A small model car carries each of its two axles in one bracket on a flat deck.

- The axle is 2 mm steel, 12 mm above the deck, and turns at up to 3,050 rpm.
- The wheel hubs face each other 55.6 mm apart. The bracket locates the axle sideways between them with 0.3 mm of play a side.
- The deck is 3 mm thick and 60 mm wide here. Directly under the axle, 20 mm either side of the car's centre, it has a 3.2 mm hole and a 3.2 × 3.8 mm slot. Only the underside can be reached with a tool.
- On the rear axle, the motor mount is pushed against the bracket's front edge, which must lie 5 mm ahead of the axle.
- Worst load: the axle pushes up with 30 N at one end of the bracket.
- Indoor use, with damp hands.
- 4,000 a year.

The bracket has to hold two bearing holes in line and give the motor mount a true edge. One strip of 1 mm stainless 304, laser cut and bent up at both ends, does both without a tool of its own. It is 55 mm over the ears, which leaves the 0.3 mm a side, and 10 mm wide, which puts the edge 5 mm from the axle.

The 2.2 mm ear holes run oiled on the axle. At this speed and load no separate bearing is needed. Each ear narrows above 5 mm to a round end of 2.4 mm radius.

The base has two 4.2 mm holes for M3 clinch nuts, so the screws go in from below. With 30 N at the ear, 7 mm from the screw, the 5.8 mm of metal beside the hole sees 210 / 0.97 = 217 MPa if the nut gives no help. That is just under the 230 MPa yield, so I would not go thinner.

The model, in OpenSCAD:

```openscad
// Axle bracket.

$fn = 96;

NUT_SHANK_D = 4.2;
BRACKET_L = 55;
BRACKET_W = 10;
BRACKET_T = 1;
BRACKET_BEND_R = 1;
BRACKET_RISE = 12;
EAR_SHOULDER = 5;
EAR_R = 2.4;
EAR_HOLE = 2.2;  // the axle runs oiled in the ears
BRACKET_NUT_Y = 20;

half = BRACKET_L / 2;
top = BRACKET_RISE + EAR_R;
inner = half - BRACKET_T;
bend = BRACKET_BEND_R;
eps = 0.1;

// A block from bottom to top, with its two lower corners rounded.
module profile(half, bottom, top, radius) {
    hull() {
        for (side = [-1, 1])
            translate([side * (half - radius), bottom + radius])
                circle(radius);
        translate([-half, bottom + radius])
            square([2 * half, top - bottom - radius]);
    }
}

module channel() {
    rotate([90, 0, 90])
        linear_extrude(BRACKET_W, center = true)
            difference() {
                profile(half, 0, top + eps, bend + BRACKET_T);
                profile(inner, BRACKET_T, top + 2 * eps, bend);
            }
}

// The ears' outline: straight to the shoulders, then sloping to the round end.
module ear() {
    difference() {
        hull() {
            translate([-BRACKET_W / 2, 0])
                square([BRACKET_W, EAR_SHOULDER]);
            translate([0, BRACKET_RISE])
                circle(EAR_R);
        }
        translate([0, BRACKET_RISE])
            circle(EAR_HOLE / 2);
    }
}

module bracket() {
    difference() {
        intersection() {
            channel();
            rotate([90, 0, 0])
                linear_extrude(BRACKET_L + 2 * eps, center = true)
                    ear();
        }
        for (y = [-BRACKET_NUT_Y, BRACKET_NUT_Y])
            translate([0, y, -eps])
                cylinder(d = NUT_SHANK_D, h = BRACKET_T + 2 * eps);
    }
}

bracket();
```
